Each drive wheel of a 3 t cart hangs under the frame on a welded pedestal. Two upright cross plates per wheel, one ahead of it and one behind, carry the load up. Design that plate. Measure x outward from the wheel's middle plane and z from the floor.
- Below: a 20 mm foot plate, top at z = 269, reaching x = ±140.
- Above: a box girder at x = -160 to -40, its corners rounded to 20 mm, underside z = 590; the deck's underside at z = 790. Girder and deck are joined by a weld along their corner.
- Two 20 mm side plates butt against it at x = ±110 to ±130, up to z = 590.
- The skirt's inner face is at x = 184.
- Load per plate: 10.5 kN upward, and half of a 2 kN side push at the floor.
- 240 a year.

The wheel's middle lies 40 mm outside the girder, so a plate that only met the girder's underside would push on it off centre. This one is notched round the girder: it reaches under it for 100 mm, 80 mm of that against the flat, then runs up its outer face to the deck and is welded to all three. The load goes into girder and deck together.

It is plasma-cut from 20 mm S235, the same plate as the foot and sides. Below the notch it is 280 mm wide, as the foot is. Above, it is 180 mm wide, and 160 mm at the deck, where the snipe narrows it. Even if that part took everything, direct load and bending would come to about 20 MPa there, and this plate yields at 225 MPa. Thickness is there for stiffness and sound welds. A 20 mm snipe at the top inner corner lets the weld between girder and deck run through. The outer edge at x = 140 leaves 44 mm to the skirt.

CAD program (CadQuery, mm):

```python
"""Pedestal web. x runs outward from the wheel's middle and y up from the floor (the brief's z); the thickness lies along z. The notch takes the girder."""

import cadquery as cq

deck_h = 800
deck_t = 10
under = deck_h - deck_t
girder_w = 120
girder_h = 200
girder_y = 440
girder_low = under - girder_h
girder_out = girder_y + girder_w / 2
snipe = 20
wheel_d = 300
axle_z = wheel_d / 2
track = 1080
housing_h = 75
sole_w = 280
sole_t = 24
sole_z = axle_z + housing_h
pedestal_t = 20
pedestal_z = sole_z + sole_t + pedestal_t

half, notch, low = sole_w / 2, girder_out - track / 2, pedestal_z
web = (
    cq.Workplane("XY")
    .polyline([(-half, low), (half, low), (half, under), (notch + snipe, under), (notch, under - snipe),
               (notch, girder_low), (-half, girder_low)])
    .close()
    .extrude(pedestal_t)
)

result = web
```
